- Two of these, held 16 mm apart, make one wheel that runs inside a plastic robot track.
- Bearing: one in each disc, 7 mm outside with an 8.2 mm flange against the wheel's outer face. It must stay put without glue.
- Spacers: three hexagonal ones, 4.7 mm across flats, at 8.8 mm radius. M3 screws pass through the disc into them.
- Track horns run between the two discs and reach 4.3 mm inside the rim.
- The next wheel's centre can come as close as 38.9 mm.
- Up to 22 N on a wheel.
- Low weight is welcome: the robot is carried by pupils.
- 40,000 a year.

At 40,000 a year a compound die is the cheap way to make a flat round part. I use 2 mm 5052-H32.

Neighbouring wheels set the diameter: 38 mm leaves 0.9 mm between rims at their closest. The track's horns then reach in to a radius of 14.7 mm, while the spacers' corners end at 11.5 mm.

A punched hole is too rough and tapered for a bearing, so the seat is reamed afterwards to 6.99 mm, a light press on the 7 mm ring. A small countersink on the outer face leads the bearing in, and its flange stops it there.

Three 3.2 mm holes take the screws. Between them lie three curved windows, 4.2 mm wide on a 12.7 mm radius. They take about 1 g out of each disc and leave a rim just over 4 mm wide.

The model, in FreeCAD:

```python
"""Wheel disc."""

import math

import FreeCAD as App
import Part
from FreeCAD import Vector

T = 2  # thickness
EDGE = 0.3  # how far the lead-in reaches beyond the bearing's ring, all round
WHEEL_D = 38
WHEEL_SCREW_R, DISC_HOLE = 8.8, 3.2
WINDOW_R, WINDOW_W, WINDOW_ARC = 12.7, 4.2, 56
BEARING_D = 7
BEARING_SEAT = BEARING_D - 0.01  # N7


def polar(r, angle):
    a = math.radians(angle)
    return Vector(r * math.cos(a), r * math.sin(a), 0)


def wheel_window():
    start, end = 60 - WINDOW_ARC / 2, 60 + WINDOW_ARC / 2
    inner, outer = WINDOW_R - WINDOW_W / 2, WINDOW_R + WINDOW_W / 2
    start_tip = polar(WINDOW_R, start) + polar(WINDOW_W / 2, start - 90)
    end_tip = polar(WINDOW_R, end) + polar(WINDOW_W / 2, end + 90)
    arcs = [
        Part.Arc(polar(outer, start), polar(outer, 60), polar(outer, end)),
        Part.Arc(polar(outer, end), end_tip, polar(inner, end)),
        Part.Arc(polar(inner, end), polar(inner, 60), polar(inner, start)),
        Part.Arc(polar(inner, start), start_tip, polar(outer, start)),
    ]
    wire = Part.Wire([arc.toShape() for arc in arcs])
    return Part.Face(wire).extrude(Vector(0, 0, T))


window = wheel_window()
disc = Part.makeCylinder(WHEEL_D / 2, T)
for angle in (0, 120, 240):
    disc = disc.cut(window.rotated(Vector(0, 0, 0), Vector(0, 0, 1), angle))

# press seat of an MF74ZZ bearing, with its lead-in
lead_r = BEARING_D / 2 + EDGE
disc = disc.cut(Part.makeCylinder(BEARING_SEAT / 2, T + 2, Vector(0, 0, -1)))
disc = disc.cut(Part.makeCone(0, lead_r, lead_r, Vector(0, 0, T - lead_r)))

for angle in (0, 120, 240):
    disc = disc.cut(Part.makeCylinder(DISC_HOLE / 2, T + 2, polar(WHEEL_SCREW_R, angle) - Vector(0, 0, 1)))

result = disc
Part.show(result)
```
